An interrupting blade breaks 84 A at 13.8 kV, and the arc burns on the piece at its end. The blade's end is 10 mm wide and 4 mm thick; measure from there. The blade swings edgewise into a slot 5.6 mm high, between two sprung strips that lie 4 mm apart. On the strips, centred 8 mm beyond the blade's end and 10 mm outward of the closed blade's middle, are two facing buttons, 10 mm across and only 0.4 mm apart, with 0.8 mm chamfers. On closing, the piece must push them apart easily and let them shut behind it. On opening, they must hold it back until the blade is dragged out with force. By then the blade's pivot has moved away and drawn the blade back, so that the buttons' middles lie 31 mm beyond its end. The strips' fixed root begins 40 mm beyond the blade's end. 120 pieces are needed a year.

Copper alone would burn away, so the tip is tungsten-copper, pressed from powder and sintered, then silver brazed to the blade.

It is 10 wide like the blade, and 30 long, so it passes the buttons and stops 10 mm short of the strips' root. When the blade has drawn back, the buttons' near edges are 31 - 5 = 26 mm beyond its end, so the tip still reaches 4 mm past them and its corner holds. A shorter tip would slip free too early. Its thickness is 4.4, so the strips ride on the tip and not on the 4 mm blade. It still has 0.6 mm of room on each side in the slot.

The two edges differ. The leading one tapers by 1.6 mm a side over 5 mm, about 18°, and wedges the buttons apart gently. Its 1.2 mm nose fits the 2 mm mouth between their chamfers. The trailing edge drops the same 1.6 at 45°, so the buttons latch behind it and let go only under a hard pull.

The model, in CadQuery:

```python
"""Arcing tip. Its long bevel wedges the buttons apart on closing; its short one latches behind them."""

import cadquery as cq

FLICKER_T = 4
TIP_W, TIP_L, TIP_T, TIP_BEVEL, TIP_LEAD = 10, 30, FLICKER_T + 0.4, 1.6, 5

nose = TIP_T / 2 - TIP_BEVEL
half = [(TIP_W / 2, nose), (TIP_W / 2 - TIP_BEVEL, TIP_T / 2), (TIP_LEAD - TIP_W / 2, TIP_T / 2), (-TIP_W / 2, nose)]

result = cq.Workplane("XZ").polyline(half + [(x, -z) for x, z in half[::-1]]).close().extrude(-TIP_L)
```
